Background: each arm of a folding drone is locked by a screw turned with finger and thumb. This is its grip. Datum: the grip's underside, z = 0, on the screw's axis.

Requirements:
- It fits permanently on a steel stud. The stud is 4 mm across up to z = 1.7, then 3.8 mm and knurled up to z = 8, with a 2 mm cross hole at z = 5.
- The underside presses on a disc spring of 8 mm outside and 4.2 mm bore.
- Fingers must reach 0.4 N m without pain, and get under the grip close above a flat deck.
- It must not slip or pull off under a 500 N clamp load.
- Sun, rain and knocks in transport.
- 6,000 a year.

A pressed-on knob would not fill the cross hole, so the wing is moulded round the stud in PA6-GF30. The plastic fills the knurl and runs through the 2 mm cross hole as a key. The disc spring goes on the stud before moulding and lies in a slot of the mould, clear of the plastic. It can't be added later: its 4.2 mm bore passes neither the wing nor the stud's 5 mm pilot, which begins 1.2 mm below the underside.

The wing spans 25 mm. Finger and thumb press about 8 mm from the axis, one on each side, so 0.4 N m takes 0.4 / 0.016 = 25 N from each. Its lower edges rise to 3 mm at the tips, which lets fingertips in above the deck. The top dips in the middle between two rounded shoulders.

It is 4.4 mm thick. Its edges taper by 8° from the middle plane, where the mould parts and the stud lies. A round hub, 6.6 mm across at the foot, bears on the disc spring round its bore. About 2 mm of plastic closes over the end of the stem.

The model, in FreeCAD:

```python
"""Lock wing."""

import math

import FreeCAD as App
import Part
from FreeCAD import Vector

LEAD_IN = 0.3
LOCK_D = 4
LOCK_L = 12
LOCK_PARKED = 3.1  # the wing stands this far off the deck while the arm is down, screwed home on the stud's pilot
PILOT_D, PILOT_NECK = 5, 1.2  # the stud's pilot locates the arm's end sideways, and keeps the disc spring on the neck above it
LOCK_KNURL_L = 8
LOCK_TIP = 0.6
LOCK_STEM_D, LOCK_STEM_UP = 3.8, 2  # turned down, so that the disc spring passes over the crests of its diamond knurl (DIN 82 RGE 0.5)
LOCK_KEY_D, LOCK_KEY_UP = 2, 5  # the wing's plastic keys through this cross hole
WING = [(2, -1), (12.5, 3, 1.5), (12.5, 8.5, 1.5), (5.5, 11.8, 2), (0, 10, 1)]
WING_T, WING_HUB = 4.4, [(0, 3.3), (7.5, 3), (9.5, 2)]
WING_TAPER = 8


def outline(corners, y=0.0, inset=0.0):
    """A closed wire of counterclockwise (x, z) or (x, z, radius) corners at y, drawn in by inset."""
    points = [Vector(c[0], y, c[1]) for c in corners]
    bends = []
    for i, (x, z, *own) in enumerate(corners):
        u = (points[i] - points[i - 1]).normalize()
        v = (points[(i + 1) % len(points)] - points[i]).normalize()
        inward = Vector(-u.z - v.z, 0, u.x + v.x)
        p = points[i] + inward * (inset / (1 + u.dot(v)))
        if own:
            convex = u.x * v.z - u.z * v.x > 0
            r = own[0] - inset if convex else own[0] + inset
            half = u.getAngle(v) / 2
            middle = p + (v - u).normalize() * (r / math.cos(half) - r)
            bends.append((p - u * (r * math.tan(half)), middle, p + v * (r * math.tan(half))))
        else:
            bends.append((p,))
    edges = []
    for bend, following in zip(bends, bends[1:] + bends[:1]):
        if len(bend) == 3:
            edges.append(Part.Arc(*bend).toShape())
        edges.append(Part.LineSegment(bend[-1], following[0]).toShape())
    return Part.Wire(edges)


def flip_x(corners):
    return [(-x, *rest) for x, *rest in corners]


def whole_x(half):
    return half + flip_x([c for c in half if c[0]])[::-1]


def spun(profile):
    """A body of revolution about the z axis, from (radius, z) corners."""
    points = [Vector(r, 0, z) for r, z in profile]
    face = Part.Face(Part.makePolygon(points + points[:1]))
    return face.revolve(Vector(0, 0, 0), Vector(0, 0, 1), 360)


def make_lock_stud():
    shank, pilot, stem = LOCK_D / 2, PILOT_D / 2, LOCK_STEM_D / 2
    stud = spun([(0, -LOCK_L), (shank - LOCK_TIP, -LOCK_L), (shank, LOCK_TIP - LOCK_L), (shank, -LOCK_PARKED), (pilot - LEAD_IN / 2, -LOCK_PARKED), (pilot, LEAD_IN - LOCK_PARKED),
                 (pilot, -PILOT_NECK), (shank, -PILOT_NECK), (shank, LOCK_STEM_UP - LEAD_IN), (stem, LOCK_STEM_UP), (stem, LOCK_KNURL_L), (0, LOCK_KNURL_L)])
    key = Part.makeCylinder(LOCK_KEY_D / 2, PILOT_D, Vector(-pilot, 0, LOCK_KEY_UP), Vector(1, 0, 0))
    return stud.cut(key)


corners = whole_x(WING)
inset = WING_T / 2 * math.tan(math.radians(WING_TAPER))
wing = Part.makeLoft([outline(corners, -WING_T / 2, inset), outline(corners), outline(corners, WING_T / 2, inset)], True, True)
wing = wing.common(Part.makeBox(40, 40, 40, Vector(-20, -20, 0)))
hub = spun([(0, WING_HUB[0][0])] + [(r, z) for z, r in WING_HUB] + [(0, WING_HUB[-1][0])])
wing = wing.fuse(hub).removeSplitter()
wing = wing.cut(make_lock_stud())

result = wing
Part.show(result)
```
